- Clamps a propeller onto a motor's stud; fitted and removed in the field with a spanner.
- Stud: M5 x 0.8 right-hand, standing 14 mm above the propeller's seat.
- Propeller hubs: 5 mm bore, 5.5 to 9 mm thick.
- The rotor turns anticlockwise seen from above, at up to 10,200 rpm. Motor torque peaks at 0.23 N m, and thrust is 8.5 N upward.
- Nothing limits the height above the hub.
- Outdoors, dusty, carried with the propellers off.
- Two per aircraft, 20 a year.

Thread depth follows from the hubs. On a 5.5 mm hub the stud reaches 8.5 mm into the nut, so the full thread is 9 mm deep, and the tapping drill goes on to 11 mm. On a 9 mm hub 5 mm of stud still engages, one thread diameter.

The thread is right-hand. Drag holds an anticlockwise propeller back, which turns the nut clockwise on its stud and tightens it.

Hexagon bar of 6061-T6, 10 mm across the flats, gives the spanner faces without milling. The lathe leaves 5 mm of hexagon, and turns the rest to an ogive with a 2 mm tip radius, 20 mm high in all. The closed end keeps dust off the thread. A 0.3 mm lead-in starts the nut on the stud by hand, and anodising protects the surface.

The part in CadQuery (millimetres):

```python
"""Propeller nut."""

import math

import cadquery as cq

STUD_D = 5
NUT_AF, NUT_HEX_H, NUT_H, NUT_CONE_D, NUT_TIP_R = 10, 5, 20, 9.6, 2
NUT_TURNED_D, NUT_CHAMFER = 12, 0.7  # the hexagon's corners
NUT_THREAD, NUT_BORE, NUT_TAP_DRILL, NUT_LEAD_IN = 9, 11, 4.2, 0.3


def nut_ogive():
    """(r, z) of the ogive's foot and of where it runs into the tip's ball."""
    half, rise = NUT_CONE_D / 2, NUT_H - NUT_TIP_R - NUT_HEX_H - 1
    radius = (half**2 + rise**2 - NUT_TIP_R**2) / (2 * (half - NUT_TIP_R))
    share = radius / (radius - NUT_TIP_R)
    return (half, NUT_HEX_H + 1), ((radius - half) * (share - 1), NUT_HEX_H + 1 + rise * share)


foot, neck = nut_ogive()
nut = (
    cq.Workplane("XZ")
    .moveTo(0, 0)
    .lineTo(foot[0], 0)
    .lineTo(NUT_TURNED_D / 2, NUT_CHAMFER)
    .lineTo(NUT_TURNED_D / 2, NUT_HEX_H - NUT_CHAMFER)
    .lineTo(foot[0], NUT_HEX_H)
    .lineTo(*foot)
    .tangentArcPoint(neck, relative=False)
    .tangentArcPoint((0, NUT_H), relative=False)
    .close()
    .revolve(360, (0, 0, 0), (0, 1, 0))
)
nut = nut.intersect(cq.Workplane("XY").polygon(6, NUT_AF / math.cos(math.pi / 6)).extrude(NUT_H))
nut = nut.cut(cq.Workplane("XY").circle(STUD_D / 2).extrude(NUT_THREAD))  # M5 propeller stud
nut = nut.cut(cq.Workplane("XY").circle(NUT_TAP_DRILL / 2).extrude(NUT_BORE))
nut = nut.faces("<Z").edges(cq.selectors.RadiusNthSelector(0)).chamfer(NUT_LEAD_IN)

result = nut
```
